- Sets the position of a bevel pinion, and the preload of its two tapered roller bearings, in a gearbox.
- Both bearing outer rings are 52 in diameter and slide in a bore of 52.02.
- One shim lies between the lower ring and a shoulder with a 46 mm opening. The other lies between the upper ring and a retaining plate with a 45 mm opening.
- Nominal gap at both places: 1 mm. The thickness needed varies from gearbox to gearbox and is chosen in steps of 0.03.
- Load: up to 5 kN along the shaft, in gear oil.
- It must not settle in service, or the preload is lost.
- 400 a year, over all thicknesses.

Thickness is the only precise size here, so it should come with the material. Hard spring-steel strip is bought ground to each thickness, and the laser only cuts the ring. No face needs machining afterwards.

The outside is 51.8, which drops into the bore with 0.11 mm all round and still centres itself. The hole is 45.5, slightly smaller than the shoulder's opening, so the whole shoulder is used.

The bearing ring's edge is rounded by about 1 mm, so it presses on the shim only out to 50 mm. Over the ring from 46 to 50 mm, 5 kN gives 5,000 / 302 = 17 MPa. That is far below what hard strip bears, so it does not settle. Tumbling takes off the cutting burr, which would otherwise hold the bearing ring off its seat.

The part in OpenSCAD (millimetres):

```openscad
// Pinion shim.

$fn = 192;

SHIM_T = 1;
inner = 22.75;
outer = 25.9;

module pinion_shim() {
    linear_extrude(SHIM_T)
        difference() {
            circle(r = outer);
            circle(r = inner);
        }
}

pinion_shim();
```
